This is the swinging arm of a hand toggle clamp, which carries the pressing spindle.

Measure from the front pivot with the arm upright. The handle's pivot is 16 mm behind it at the same height; both pins are 5.96 mm. Around the pivots the arm works between plates 6.02 mm apart, with a 0.5 mm wave washer to fit in as well. When the handle is open, its plates cover the arm up to a height of 26.2 mm.

The spindle is a 7.94 mm threaded rod. It crosses the arm horizontally, and the user sets its height anywhere from 50 to 67 mm. The arm itself must stop it from going below 48 mm or above 70 mm. Nuts pinch the arm from front and back through washers whose flanges stand 14.9 mm apart.

The spindle can push back with 900 N along its axis at any setting. The clamp is used in wood dust, with greased pivots. Plan for 2,000 a year.

A rod that slides along the arm needs a long slot, and pivots in a 6 mm space need a thin root. One folded strip of 2.66 mm S355 gives both. Its legs lie together at the pivots, 5.32 mm thick, then joggle apart to an 8.7 mm gap that leaves 0.38 mm either side of the spindle.

The fold at the nose, 74 mm up, closes the slot and stops the rod at 67.4 mm. A 4 mm peg half-sheared from each leg, 1.3 mm high, stops it at 49.5 mm.

The bar is 13.5 mm deep. At its root, 23.5 mm up, 900 N on a 43.9 mm lever gives 39.5 N·m, or 244 MPa on 162 mm³, against 355. Over its outside it measures 14.0 mm, so the washers' flanges fit.

Stamping forms the strip, joggles and pegs together. The pivot holes are reamed to 6 mm through both legs after folding, so that they line up. Zinc plating follows.

The model, in OpenSCAD:

```openscad
// Arm, about the front pivot: x to the rear, y up the arm, z along the pins from the middle plane.

$fn = 96;
eps = 0.01;

THIN = 2.66;  // sheet
THIN_R = 3;   // inside bend radius
AD = 32;
AB = 16;
EYE_R = 6.75;
PIVOT_HOLE = 6;
BAR_L = 74;
BAR_H = 2 * EYE_R;
BAR_GAP = 8.7;
BAR_BLEND = 6;
BAR_ROOT = 23.5;
ARM_KNEE = 9;
// half-sheared pegs stop the spindle at the lower end of its travel
PEG_AT = 45;
PEG_D = 4;
PEG_H = 1.3;
ARM_JOGGLE = [28.5, 0, BAR_GAP / 2, 40];

function unit(v) = v / norm(v);

// Points of the arc of radius r that rounds corner p between a and b.
function corner_arc(a, p, b, r) =
    let (
        u = unit(a - p),
        v = unit(b - p),
        half = acos(u * v) / 2,
        centre = p + unit(u + v) * r / sin(half),
        from = p + u * r / tan(half) - centre,
        to = p + v * r / tan(half) - centre,
        start = atan2(from.y, from.x),
        turn = atan2(from.x * to.y - from.y * to.x, from * to),
        steps = ceil($fn * abs(turn) / 360)
    )
    [for (i = [0 : steps])
        let (angle = start + turn * i / steps)
        centre + r * [cos(angle), sin(angle)]];

// Polygon with a radius for each corner, 0 for a sharp one.
module rounded_polygon(points, radii) {
    n = len(points);
    polygon([
        for (i = [0 : n - 1])
            each radii[i] == 0
                ? [points[i]]
                : corner_arc(points[(i + n - 1) % n], points[i], points[(i + 1) % n], radii[i])
    ]);
}

// Corners of the lower and upper lines of a plate that steps up.
function joggle_lines(start, joggle, end, sheet) =
    let (
        at = joggle[0],
        first = joggle[1],
        second = joggle[2],
        angle = joggle[3],
        run = abs(second - first) / tan(angle),
        shift = sheet / 2 * tan(angle / 2)
    )
    [
        [
            [start, first],
            [at + shift, first],
            [at + run + shift, second],
            [end - sheet, second]
        ],
        [
            [start, first + sheet],
            [at - shift, first + sheet],
            [at + run - shift, second + sheet],
            [end, second + sheet]
        ]
    ];

module arm_outline(length = BAR_L) {
    near = AB - BAR_H / 2;
    far = AB + BAR_H / 2;
    rounded_polygon(
        [[-EYE_R, 0], [far, 0], [far, length], [near, length], [near, BAR_ROOT], [-EYE_R, ARM_KNEE]],
        [0, 0, 0, 0, BAR_BLEND, BAR_BLEND]
    );
    // eyes
    hull()
        for (x = [0, AB])
            translate([x, 0]) circle(r = EYE_R);
}

module sheet_profile() {
    lines = joggle_lines(-EYE_R, ARM_JOGGLE, BAR_L, THIN);
    lower = lines[0];
    upper = lines[1];
    inside = THIN_R;
    outside = THIN_R + THIN;
    rounded_polygon(
        concat(
            lower,
            [[BAR_L - THIN, 0], [BAR_L, 0]],
            [for (i = [3 : -1 : 0]) upper[i]]
        ),
        [0, outside, inside, inside, 0, 0, outside, outside, inside, 0]
    );
}

// Both plates of the arm, joined at the middle plane.
module sheet() {
    rotate([90, 0, 90])
        linear_extrude(2 * AD, center = true)
            union() {
                sheet_profile();
                mirror([0, 1]) sheet_profile();
            }
}

module pivots() {
    for (x = [0, AB])
        translate([x, 0, 0])
            cylinder(d = PIVOT_HOLE, h = 2 * BAR_H, center = true);
}

module peg() {
    translate([AB, PEG_AT, BAR_GAP / 2 - PEG_H])
        cylinder(d = PEG_D, h = PEG_H + eps);
}

module dent() {
    translate([0, 0, THIN]) peg();
}

module both_sides() {
    children();
    mirror([0, 0, 1]) children();
}

module arm() {
    difference() {
        intersection() {
            sheet();
            linear_extrude(2 * BAR_H, center = true) arm_outline();
        }
        pivots();
        both_sides() dent();
    }
    both_sides() peg();
}

arm();
```
